We need the curved seat that carries one end of a sprayer's drum tank. Take the tank's axis as datum. The tank rests in a 3 mm rubber liner, whose outer face has a radius of 256 mm and which is cut to the same outline as your part. Both lie in a groove round the tank with a flat floor 49 mm wide. Underneath, in the middle of that width, stands a 4 mm upright plate. It supports your part over 38° to either side of the lowest point, and its curved edge is cut to suit. Half the full tank is 650 N; allow three times that for jolts. Spray and mud reach the part. We build 400 a year.

The upright plate is only 4 mm thick, so this part has to spread the tank's weight sideways into the rubber. I make it a plain band of S235, laser-cut and rolled to an inside radius of 256 mm, then powder coated after welding.

It is 40 mm wide, which leaves 4.5 mm to either side in the 49 mm groove. It spans 80°, so it runs 2° past the plate at each end and the liner never lies on the plate's corner.

The jolt load of 1,950 N over the projected 329 × 40 mm is 0.15 MPa. Each edge overhangs the plate by 18 mm. At 3 mm thickness that bends the band with about 16 MPa, so it keeps its shape, and 3 mm sheet still rolls easily.

The part in build123d (millimetres):

```python
"""Saddle band.

The tank's axis is y. The band is drawn from +x, 80 degrees round toward -z; a further 50 degrees the same way about y
bring its middle to the tank's lowest point, with z up.
"""

from build123d import *

TANK_R = 258
STRAP_GROOVE = 5
SADDLE_HALF, SADDLE_W, SADDLE_T, LINER_T = 40, 40, 3, 3
LINER_R = TANK_R - STRAP_GROOVE
r = LINER_R + LINER_T
t = SADDLE_T

with BuildPart() as p:
    with BuildSketch(Plane(origin=(0, 0, 0), x_dir=(1, 0, 0), z_dir=(0, 0, 1))):
        with Locations((r + t / 2, 0)):
            Rectangle(t, SADDLE_W)
    revolve(axis=Axis.Y, revolution_arc=2 * SADDLE_HALF)

result = p.part
```
